An air muscle hangs inside the thigh tube of a knee exoskeleton. This part closes the tube's upper end and passes the muscle's pull into the tube. Heights are from the tube's end face, on its axis.

- Tube: 40 mm outside, 38 mm bore, phenolic laminate.
- A hollow M14 x 1 stud on the axis holds the muscle. It must be adjustable by turning, and is locked from above by a nut 17 mm across flats.
- The muscle's 30 mm fitting normally lies 5 mm below the end face and may rise to 2 mm below it.
- Pull: 1,550 N down the tube, repeated at each stroke.
- The part must stay on when the muscle is slack, and come off for service.
- It is seen from outside and should be light.
- Ten a year.

The pull has to go from a 14 mm thread out to a thin tube wall, so I make a turned disc of 7075-T6 whose rim sits on the tube's end. The wall then sees about 1,550 / 120 = 13 MPa.

The disc is 3.5 mm thick round the M14 x 1 thread and slopes to 1.2 mm at the rim, which saves mass where the bending is small. A 20 mm flat on top seats the lock nut.

A spigot of 37.6 mm, 6.5 mm long, centres the cap with 0.2 mm a side. Its 35 mm pocket clears the muscle's fitting by 2.5 mm all round. The spigot's wall takes one M2.5 screw from the side, 4 mm below the tube's end. That screw only keeps the cap on; the pull presses the cap down by itself.

Spigot, pocket and thread are cut in one chucking, so they share an axis. Black anodising finishes it.

The part in FreeCAD (millimetres):

```python
"""End cap."""

import FreeCAD as App
import Part
from FreeCAD import Vector

LEAD_IN = 0.5
TUBE_D = 40
CAP_T, CAP_SPIGOT_D, CAP_SPIGOT_L, CAP_POCKET_D, CAP_RIM_T, CAP_FLAT_D = 3.5, 37.6, 6.5, 35, 1.2, 20
END_SCREW_D = 2.5
END_SCREW_BELOW = 4
END_PORT_D = 14


def half_section(points):
    """A closed (radius, height) profile to revolve."""
    corners = [Vector(r, 0, z) for r, z in points]
    return Part.Face(Part.makePolygon(corners + corners[:1]))


rim, spigot, thread = TUBE_D / 2, CAP_SPIGOT_D / 2, END_PORT_D / 2
cap = half_section([(thread, 0), (CAP_POCKET_D / 2, 0), (CAP_POCKET_D / 2, -CAP_SPIGOT_L), (spigot - LEAD_IN, -CAP_SPIGOT_L), (spigot, LEAD_IN - CAP_SPIGOT_L),
                    (spigot, 0), (rim, 0), (rim, CAP_RIM_T - LEAD_IN), (rim - LEAD_IN, CAP_RIM_T), (CAP_FLAT_D / 2, CAP_T), (thread, CAP_T)])
cap = cap.revolve(Vector(0, 0, 0), Vector(0, 0, 1), 360)
cap = cap.cut(Part.makeCylinder(END_SCREW_D / 2, TUBE_D, Vector(0, 0, -END_SCREW_BELOW), Vector(-1, 0, 0)))

result = cap
Part.show(result)
```
